- Needed: at least 1.1 N of net lift, held high on each flank of a small underwater vehicle so that it rights itself.
- Datum: the outer face of a flat side plate; x aft and h up from the vehicle's centre, in mm.
- Fixing points in the plate: two M4 clearance holes at x −49 and x 50, both at h 42.
- Below: a round duct reaches up to h 31.
- Fore and aft: pump heads begin at x ±113.
- Outboard: a sloping guard stands 31 from the plate at h 78, and further out lower down.
- Fresh water to 5 m, for hours at a time.
- Four a year.

Lift that must survive depth and long soaking asks for closed cells. Rigid polyurethane foam of 100 kg/m³ nets 0.9 g per cm³, so 1.1 N needs at least 125 cm³. It cuts easily from sheet, and a plain block needs no tool.

The block is 136 × 44 × 25 mm, about 148 cm³, and lifts 133 g or 1.3 N. It spans h 34 to 78: 3 mm above the duct, with its centre 56 mm above the vehicle's axis, where lift rights the craft best. At 25 mm thick it leaves 6 mm outboard to the guard at its top edge, the tightest place.

Two 4.5 mm holes take the M4 screws right through. They lie 8 mm above the lower edge, where the plate has its holes. The corners are rounded to 5 mm.

CAD program (build123d, mm):

```python
"""Float."""

from functools import cache
from math import radians, tan
from build123d import *

Z = Vector(0, 0, 1)
CLEAR = {2: 2.4, 2.2: 2.5, 2.5: 2.9, 2.9: 3.2, 3: 3.4, 4: 4.5, 5: 5.5}
FLOAT_X, FLOAT_H, FLOAT_T, FLOAT_R, FLOAT_POINTS = (-58, 78), (34, 78), 25, 5, [(-49, 42), (50, 42)]


def on(at, z, x=None):
    """The place at `at` whose Z points along z."""
    return Plane(Vector(at), x_dir=x, z_dir=z).location


def half_section(points):
    """A face in XZ through (radius, z) corners, to revolve."""
    with BuildSketch(Plane.XZ) as section:
        Polygon(*points, align=None)
    return section.sketch


def drilled(at, along, d, depth, through=True, **more):
    return {"at": tuple(at), "along": tuple(along), "d": d, "depth": depth, "through": through, **more}


def drills(holes):
    """The room that these holes take: thread, drill, point and countersink."""
    tools = []
    for hole in holes:
        r, depth = hole.get("ream", hole["d"]) / 2, hole["depth"]
        mouth = hole.get("tap", 2 * r) / 2
        line = [(hole["countersink"] / 2, 0), (mouth, hole["countersink"] / 2 - mouth)] if "countersink" in hole else [(mouth, 0)]
        if hole["through"]:
            line += [(mouth, depth), (0, depth)]
        else:
            line += [(mouth, hole["tap_depth"]), (r, hole["tap_depth"])] if "tap" in hole else []
            line += [(r, depth), (0, depth + r / tan(radians(59)))]
        tools.append(on(hole["at"], hole["along"]) * Solid.revolve(half_section([(0, 0), *line]).face(), 360, Axis.Z))
    return tools


FLOAT_HOLES = [drilled((*p, FLOAT_T), -Z, CLEAR[4], FLOAT_T) for p in FLOAT_POINTS]


def float_outline(x=FLOAT_X, h=FLOAT_H):
    with BuildSketch() as outline:
        with Locations((sum(x) / 2, sum(h) / 2)):
            RectangleRounded(x[1] - x[0], h[1] - h[0], FLOAT_R)
    return outline.sketch


@cache
def make_float():
    with BuildPart() as block:
        extrude(float_outline(), FLOAT_T)
        add(drills(FLOAT_HOLES), mode=Mode.SUBTRACT)
    return block.part


result = make_float()
```
